- Holds the removable arm that carries a simulator's gear shifter.
- It is fixed to the outer face of an upright steel leg, 5 mm thick. Datum: the leg's front edge and its top. The flat runs 58 mm back from that edge, as far as some bolt heads, and 92 mm down.
- The arm ends in a vertical stub, 30 mm square, which stands against the leg.
- The stub must be held without play both along and across the rig, and come out upwards.
- M8 clamping screws run in separate threaded blocks, 20 mm square.
- Loads at the gear knob, 0.54 m above the socket's middle, 0.21 m further out from the leg and 0.06 m further back: 150 N forward or 90 N sideways.
- Bare hands touch it. Five are made a year.

The leg can serve as the fourth wall, so a piece of 40 x 35 x 4 channel is enough. Its open side is welded to the leg. Inside it leaves 32 x 31 mm for the 30 mm stub, easy to slide in even when coated.

That play has to be clamped out both ways. One 9 mm hole in the front flange passes a hand knob's screw, which presses the stub back. Two more in the web, 39 mm apart, pass set screws that press it against the leg. The sideways pull makes 90 x 0.54 = 49 N m, or 1.3 kN at each set screw. The forward push asks more of them, as it twists the stub by 150 x 0.21 = 32 N m. Between its rounded corners the stub lies flat on the leg for 10 mm either side of the screws, so they must press with 32 / 0.010 = 3.2 kN, or 1.6 kN each. Tightening them to 3 N m gives 3 / (0.2 x 0.008) = 1.9 kN. A 4 mm wall can't give an M8 screw enough thread, so the holes are plain and the threaded blocks sit over them.

The socket is 65 mm long. The knob's screw holds the stub 2 mm off the front flange, so a forward push of 81 N m tips it about its lower end, 33 mm below the screw. Screw and rear flange then each take 81 / 0.033 = 2.5 kN. As a beam of 33 mm between web and weld, the front flange bends under 2.5 x 33 / 4 = 21 N m. Over the 56 mm beside the hole that is 140 MPa, and S235 yields at 235. Sawn S235 channel needs no folding; tumbling takes off the sharp edges.

The part in CadQuery (millimetres):

```python
"""Arm socket."""

import cadquery as cq

SOCKET_W, SOCKET_H, SOCKET_X0, SOCKET_LOW, SOCKET_TOP, KNOB_Z = 40, 35, 1300, 135, 200, 168
SOCKET_WALL = 4
SIDE_SCREW_Z = (148, 187)
ARM_W = 30
CLEAR = {4: 4.5, 6: 6.6, 8: 9, 10: 11}

SOCKET_MIDDLE = SOCKET_H - ARM_W / 2
STUB_X = SOCKET_X0 - (SOCKET_W - 2 * SOCKET_WALL - ARM_W) / 2


def channel(w, h, wall, length):
    return (
        cq.Workplane("YZ")
        .rect(w, h, centered=(True, False))
        .extrude(length)
        .cut(
            cq.Workplane("YZ", origin=(0, 0, wall))
            .rect(w - 2 * wall, h, centered=(True, False))
            .extrude(length)
        )
    )


def make_arm_socket():
    """A channel that the leg closes.

    x runs up from its lower end, y forward, and z from the web's outer face to the leg.
    Its upper end is level with the leg's top, and y = 0 lies 32 mm behind the leg's front edge.
    """
    knob_hole = (
        cq.Workplane("XZ", origin=(KNOB_Z - SOCKET_LOW, SOCKET_W / 2, SOCKET_MIDDLE))
        .circle(CLEAR[8] / 2)
        .extrude(2 * SOCKET_WALL)
    )
    side_screw_holes = (
        cq.Workplane("XY")
        .pushPoints([(z - SOCKET_LOW, STUB_X - SOCKET_X0) for z in SIDE_SCREW_Z])
        .circle(CLEAR[8] / 2)
        .extrude(2 * SOCKET_WALL)
    )
    return (
        channel(SOCKET_W, SOCKET_H, SOCKET_WALL, SOCKET_TOP - SOCKET_LOW)
        .cut(knob_hole)
        .cut(side_screw_holes)
    )


result = make_arm_socket()
```
